The metal base tube of a wheelchair arm needs a cover that also holds its two connectors. It carries no arm load, only hands and plugs. Heights start at the bracket, angles at +X.

- Tube: 75.6 mm across up to height 111, 77.4 mm to 121, then a 79.6 mm collar. Its −X side is cut away at x = −26.7 up to height 92.
- M3 threads in the tube: at 0° (heights 68 and 84), and at ±50° and ±125° (height 92).
- Foot flange: 82 mm across, top at height 5. A rubber ring begins at 121.
- Connectors: M10 × 0.75 bodies with 13 mm flanges, facing −X at y = ±14, height 58, each held by a nut behind.
- M3 screws at height 10.5, at ±22.5°, ±67.5° and ±112.5°, have 6.7 mm heads and must stay reachable.
- Rain and spills; 60 a year.

With no arm load, stiffness hardly matters, and 60 covers a year don't repay a mould. The sleeve is laser-sintered in PA12, then smoothed and painted.

It is an 82 mm tube with a 3 mm wall, level with the foot's flange. The collar at the top is wider than the 76 mm bore, so the sleeve slides on from below. Its bore widens to 78 mm near the top, with a cone below, to pass over the thicker end of the tube.

Connector flanges need a plane face. A flat at x = −30 runs from the bottom to height 80, then slopes out to the round. Its wall is also 3 mm, so its inner face clears the cut tube by 0.3 mm. Two 10.2 mm holes take the connector bodies.

Six countersunk M3 hold the sleeve to the tube. Six 7.2 mm holes at height 10.5 let the foot's screws pass, head and all, with the sleeve in place.

Three fits need care. Sintered PA12 strays by about 0.3%, and by 0.3 mm at least. The space between flange and collar is 116 mm long, and a sleeve that filled it exactly could come out 0.35 mm too long and keep the foot off the tube. So the sleeve starts at height 5.5 and is 115.5 mm long, which leaves 0.15 mm free even then. A 77.6 mm bore would have only 0.2 mm of play on the tube's 77.4 mm, and might jam. The 78 mm bore has 0.6 mm, and leaves a 2 mm wall there. The connectors' 10 mm bodies have only 0.2 mm of play in their 10.2 mm holes, and might not go in as these come from the sintering. So the two holes are drilled out to 10.2 mm once the sleeve is painted.

The part in build123d (millimetres):

```python
"""Base sleeve. A cover that carries no arm load; it slides on from below."""

from types import SimpleNamespace
from build123d import *

J1_HEIGHT = 130  # foot to the split of J1
J2_AT = (-3, 0, 95)  # each split in the frame of the link before it
J3_AT = (0, 0, 380)
J4_AT = (30, -40, 73)
J5_AT = (0, 0, 205)
J6_AT = (3, 50, 78)
RING_HALF = 9  # half the gap between two shells, which a joint ring fills
LARGE_LINK, SMALL_LINK = 82, 68
SHELL_WALL = 3
LARGE = SimpleNamespace(
    name="Large", d=75, link=LARGE_LINK, collar=79.6, lead_circle=62, cap_circle=62, cup=52, row=4.5, row_screw=3, waist=51.8,
    stator=50, stack=8, end_turns=4, hall=1.5, hall_bore=28.6, air_gap=35, rotor=33.8, rotor_bore=26,
    race=50, nose_bore=42, web=4.3, carrier_screw=2, carrier_circle=46, carrier_first=7.5, carrier_seat=12.5, head_pocket=5, carrier_top=16.5,
    spline=60, spline_width=5, spline_circle=54, spline_screws=8, spline_first=15, spline_screw=10, pitch_d=43.2, boss=27.2, boss_width=2, boss_circle=19.5, gear_length=12.5,
    boss_screws=8, boss_screw=4, boss_screw_length=6, boss_hole=4.5, drum_wall=4.5,
    drum=64.4, drum_bore=62.2, drum_flange=72.8, drum_circle=68.8, drum_screw=2, drum_pin=3,
    gear="strain wave reducer, flat cup component set 17, 100 to 1, 16 N m", gear_grams=(55, 15, 30),
    motor="frameless torque motor 50 x 8, bore 26, 0.21 N m per A, 0.25 N m, 24 V, Hall sensors", motor_grams=(52, 15, 22, 2),
    bearing="crossed roller bearing 50 x 61 x 5, static 3.2 kN", bearing_grams=16, rated=12, peak=37, speed=50)
SMALL = SimpleNamespace(
    name="Small", d=62, link=SMALL_LINK, collar=67.4, lead_circle=50, cap_circle=50, cup=42, row=4.2, row_screw=2.5, waist=39.4,
    stator=38, stack=6, end_turns=3, hall=1.5, hall_bore=25, air_gap=24, rotor=23.2, rotor_bore=16,
    race=40, nose_bore=34.3, web=3, carrier_screw=1.6, carrier_circle=37.2, carrier_first=0, carrier_seat=13, head_pocket=4, carrier_top=15,
    spline=50, spline_width=4.5, spline_circle=44, spline_screws=6, spline_first=15, spline_screw=8, pitch_d=35.6, boss=23, boss_width=1.6, boss_circle=17, gear_length=11,
    boss_screws=9, boss_screw=3, boss_screw_length=5, boss_hole=3.4, drum_wall=3.9,
    drum=53.8, drum_bore=52, drum_flange=60.4, drum_circle=57.2, drum_screw=1.6, drum_pin=2.5,
    gear="strain wave reducer, flat cup component set 14, 100 to 1, 5.4 N m", gear_grams=(34, 9, 17),
    motor="frameless torque motor 38 x 6, bore 16, 0.11 N m per A, 0.1 N m, 24 V, Hall sensors", motor_grams=(25, 7, 10, 1.5),
    bearing="crossed roller bearing 40 x 51 x 5, static 2.6 kN", bearing_grams=13, rated=5, peak=19, speed=70)
SOCKET_END = 19
LAP_GROOVE, LAP_BEAD, LAP_KEY = (15, 16.6, 0.5), 0.35, (4, 2)  # behind the bond of a socket: its groove (from, to, depth), the shell's bead in it, and the keys' width and height
STACK_REAR = -9
RACE_SECTION = 5.5
BALL_WIDTH = 3.5
WAVE_HEIGHT, CAP_LIP = 0.6, 0.7
GEAR_PILOT = 11
BOARD = 1
STANDOFF = 6
FILM = 0.25
TRACK_BAND = 6
for m in (LARGE, SMALL):
    m.tube = m.race + 3
    m.race_out = m.race + 2 * RACE_SECTION
    m.winding = m.stator - 3.4
    m.cap_inside = STACK_REAR - m.end_turns - m.hall - 0.5
    m.cap_end = m.cap_inside - BALL_WIDTH - WAVE_HEIGHT - CAP_LIP
    m.spline_top = m.carrier_top + m.spline_width
    m.gear_face = m.carrier_top + m.gear_length
    m.drum_step = m.spline_top + 3.6
    m.drum_top = m.gear_face + m.drum_wall
    m.output_board, m.driver_board = m.drum_top + FILM, m.cap_end - FILM
    m.main_board = m.driver_board - BOARD - STANDOFF
    m.lap = m.d + 2.4
    m.shoulder = m.d - 1.2
    m.tracks = m.tube / 2 + 0.8  # radius at which the slip ring's tracks begin
    m.magnet_bore = 2 * (m.tracks + TRACK_BAND) + 0.6
    m.output_lead_circle = m.drum_circle - 0.6
    m.track_lead_circle = m.drum_circle + 1.4
    m.key_circle = m.drum_flange - 1
    m.lands = m.output_lead_circle / 2 + 0.3  # radius at which the leads are soldered to the track ring
    m.boss_rim = min(m.collar, m.link - 1.2)
    m.pilot = GEAR_PILOT
FOOT = 5
SLEEVE_GAP, SLEEVE_PLAY = 0.5, 0.3  # over the foot's flange, and all round the tube's thicker end, as sintered PA12 strays
FOOT_ROW, FOOT_ANGLES, KEY_HOLE = 10.5, (22.5, 67.5, 112.5, -22.5, -67.5, -112.5), 7.2  # the screws between tube and foot, and the sleeve's holes over them
BASE_FLAT, FLAT_TOP, FLAT_SLOPE = 30, 80, 8
SLEEVE_SCREWS = [(0, 84), (0, 68), (50, 92), (-50, 92), (125, 92), (-125, 92)]  # angle, height
INLETS = [(14, 58), (-14, 58)]  # y, z of the power and the Ethernet socket
ARM_PINS = (30, 180)  # where the two sockets' pin slots lie, about X from +Z
CLEARANCE = {1.6: 1.8, 2: 2.2, 2.5: 2.8, 3: 3.3}
FLAT_HEAD = {2: (4.48, 1.3), 2.5: (5.6, 1.5), 3: (6.72, 2)}  # ISO 10642: head, key
UP = (Align.CENTER, Align.CENTER, Align.MIN)
OVER = Rot(180, 0, 0)


def round_about(d, z, angles):
    return [Rot(0, 0, angle) * Pos(d / 2, 0, z) for angle in angles]


def radial(d, z, angles):
    return [place * Rot(0, 90, 0) for place in round_about(d, z, angles)]


def plain(places, d, depth, sink=0, blind=False, ream=False):
    """Holes that run down -Z of their places."""
    return [SimpleNamespace(place=place, d=d, depth=depth, sink=sink, blind=blind, ream=ream, tap=0, thread=0) for place in places]


def sunk(places, size, depth):
    return plain(places, CLEARANCE[size], depth, sink=FLAT_HEAD[size][0])


def drill(holes):
    cutters = []
    for hole in holes:
        r = hole.d / 2
        mouth = [(hole.sink / 2, 0.5), (hole.sink / 2, 0), (r, r - hole.sink / 2)] if hole.sink else [(hole.tap / 2 or r, 0.5)]
        thread = [(hole.tap / 2, -hole.thread)] + [(r, -hole.thread)] * hole.blind if hole.tap else []
        end = [(r, -hole.depth), (0, -hole.depth - 0.6 * r)] if hole.blind else [(r, -hole.depth)] * (not hole.tap) + [(0, -hole.depth)]
        outline_of = Face(Wire.make_polygon([(x, 0, z) for x, z in [(0, 0.5), *mouth, *thread, *end]]))
        cutters.append(Solid.revolve(outline_of, 360, Axis.Z).moved(hole.place))
    if cutters:
        add(cutters, mode=Mode.SUBTRACT)


KEY_ANGLES = range(90, 271, 30)  # of keys that this sleeve doesn't have


def seat(origin, axis, pin):
    """A joint's split in a link's frame: Z toward the module's output end, X toward its pin."""
    return Plane(origin, x_dir=pin, z_dir=axis).location


def about_x(angle):
    return Vector(0, 0, 1).rotate(Axis.X, angle)


INPUT_SEATS = [seat((0, 0, J1_HEIGHT), (0, 0, 1), Vector(1, 0, 0).rotate(Axis.Z, 105)), seat(J2_AT, (-1, 0, 0), (0, 0, -1)), seat(J3_AT, (1, 0, 0), about_x(ARM_PINS[1])),
               seat(J4_AT, (0, 0, 1), (0, 1, 0)), seat(J5_AT, (1, 0, 0), (0, 0, -1)), seat(J6_AT, (0, 0, 1), (1, -1, 0))]


def lap_for(m, at, locked=True, play=0.1):
    """The room for the tube's thicker end, with a lead-in and with play all round. locked: adds a bead and keys, which this sleeve doesn't have"""
    r, tip, (low, high, _) = m.lap / 2 + play, m.lap / 2 - LAP_BEAD, LAP_GROOVE
    bead = [(r, low), (tip, low + 0.8), (tip, high - 0.1), (r, high - 0.1)] * locked
    profile = [(0, RING_HALF - 1), (r + 0.4, RING_HALF - 1), (r + 0.4, RING_HALF), (r, RING_HALF + 0.4), *bead, (r, SOCKET_END + 0.3), (r - 3, SOCKET_END + 3.3), (0, SOCKET_END + 3.3)]
    add(Solid.revolve(Face(Wire.make_polygon([(x, 0, z) for x, z in profile])), 360, Axis.Z).moved(at * Rot(0, 0, 22.5)), mode=Mode.SUBTRACT)
    if locked:
        with Locations(*[at * place for place in round_about(m.shoulder + 0.2, SOCKET_END - LAP_KEY[1] + 0.2, KEY_ANGLES)]):
            Box(r + 0.5 - m.shoulder / 2, LAP_KEY[0], LAP_KEY[1] + 1.5, align=(Align.MIN, Align.CENTER, Align.MIN))


BASE_SOCKET = INPUT_SEATS[0] * OVER


def sleeve_screw_places(d):
    return [radial(d, z, [angle])[0] for angle, z in SLEEVE_SCREWS]


INLET_PLACES = [Pos(-BASE_FLAT, y, z) * Rot(0, -90, 0) for y, z in INLETS]  # their holes are drilled out to size once the sleeve is painted


def flat_side(x, top):
    with BuildSketch(Plane.XZ) as side:
        reach = LARGE_LINK / 2 + 2 - BASE_FLAT
        Polygon((-x - reach, 0), (-x, 0), (-x, top), (-x - reach, top + FLAT_SLOPE * reach / (reach - 2)), align=None)
        fillet(side.vertices().group_by(Axis.X)[-1].sort_by(Axis.Y)[-1], 5)
    return side.sketch


r, top = LARGE_LINK / 2, J1_HEIGHT - RING_HALF
with BuildPart() as room:
    Cylinder(r - SHELL_WALL, top + 1, align=UP)
    extrude(flat_side(BASE_FLAT - SHELL_WALL, FLAT_TOP + 1.5), amount=r, both=True, mode=Mode.SUBTRACT)
with BuildPart() as sleeve:
    with Locations((0, 0, FOOT + SLEEVE_GAP)):
        Cylinder(r, top - FOOT - SLEEVE_GAP, align=UP)
    extrude(flat_side(BASE_FLAT, FLAT_TOP), amount=r, both=True, mode=Mode.SUBTRACT)
    add(room.part, mode=Mode.SUBTRACT)
    lap_for(LARGE, BASE_SOCKET, locked=False, play=SLEEVE_PLAY)
    drill(sunk(sleeve_screw_places(LARGE_LINK - 0.4), 3, SHELL_WALL) + plain(INLET_PLACES, 10.2, SHELL_WALL + 1) + plain(radial(LARGE_LINK, FOOT_ROW, FOOT_ANGLES), KEY_HOLE, SHELL_WALL + 1))

result = sleeve.part
```
